We need the upper anchor for the spring-damper of a small robot's drive wheel, 2,000 a year.

It bolts up against the flat underside of a 5 mm steel flange, with two M4 screws from above, 24 mm apart fore and aft. The damper's eye is 16 mm in diameter and 12 wide, on an 8 mm pin, turned to 7.94, whose centre lies 18 mm below the flange. The pin has 32.4 mm between head and clip. The eye swings a few degrees as the wheel moves.

The damper pushes upward with 580 N from its spring at full rise, and the end stop can double that, so take 1,200 N. At full rise a brake lever comes up close behind. Stay within 20 mm of the pin's centre line at the flange, narrowing to 14 mm at 12 mm below the pin. It works indoors, above wet floors.

An upside-down channel does this job: a web against the flange and two cheeks for the pin. The shape is constant along its length, so I extrude it in 6061-T6 and saw it, then drill for the pin and tap two M4 holes.

The section is 32 wide, to suit the pin, and 30 high. A 13 mm slot takes the 12 mm eye and leaves cheeks of 9.5. At 1,200 N the pin bears with 1,200 / (2 x 9.5 x 8) = 8 MPa. The web is 8 mm, enough for the 7 mm of thread that a 12 mm screw gives below the flange, and it clears the top of the eye by 2. The damper pushes the web against the steel, so the screws aren't pulled by the main load.

The saw cuts both ends at 12 degrees, from 36 mm long at the top to about 23 at the bottom. That keeps out of the brake lever's way, and the piece fits either way round.

The model, in CadQuery:

```python
"""Damper clevis. The pin's centre line is the x axis; the flange's underside lies at z = 18."""

import math

import cadquery as cq

SHELL_T = 3
SKIRT_TOP = 210
SUPPORT_T = 2
SUPPORT_TOP = SKIRT_TOP - SHELL_T
SUPPORT_Z = SUPPORT_TOP - SUPPORT_T
WALL_T = 5
ARM_W = 32
ARM_SLOT = (30, 13)
DAMPER_Z = 72
DAMPER_L = 110
PIN_D = 8
CLEVIS_L, CLEVIS_WEB, CLEVIS_H, CLEVIS_SCREW_Y = 36, 8, 30, 12
CLEVIS_MITRE = 12  # degrees: its ends slant inward from the top, so that a freed brake's lever passes at full rise

CLEVIS_TOP = SUPPORT_Z - WALL_T - DAMPER_Z - DAMPER_L
CLEVIS_BOTTOM = CLEVIS_TOP - CLEVIS_H

slot = cq.Workplane("XY", origin=(0, 0, CLEVIS_TOP - CLEVIS_WEB - CLEVIS_H)).box(
    ARM_SLOT[1], 2 * CLEVIS_L, CLEVIS_H, centered=(True, True, False)
)

top_y = CLEVIS_L / 2
bottom_y = top_y - CLEVIS_H * math.tan(math.radians(CLEVIS_MITRE))
mitre = (
    cq.Workplane("YZ")
    .polyline([
        (-top_y, CLEVIS_TOP),
        (-bottom_y, CLEVIS_BOTTOM),
        (bottom_y, CLEVIS_BOTTOM),
        (top_y, CLEVIS_TOP),
    ])
    .close()
    .extrude(ARM_W, both=True)
)

clevis = (
    cq.Workplane("XY", origin=(0, 0, CLEVIS_BOTTOM))
    .box(ARM_W, CLEVIS_L, CLEVIS_H, centered=(True, True, False))
    .cut(slot)
    .edges("|Y")
    .fillet(1)
    .intersect(mitre)
    .faces(">X")
    .workplane(origin=(0, 0, 0))
    .hole(PIN_D)
    .faces(">Z")
    .workplane(origin=(0, 0, 0))
    .pushPoints([(0, CLEVIS_SCREW_Y), (0, -CLEVIS_SCREW_Y)])
    .hole(4)
)

result = clevis
```
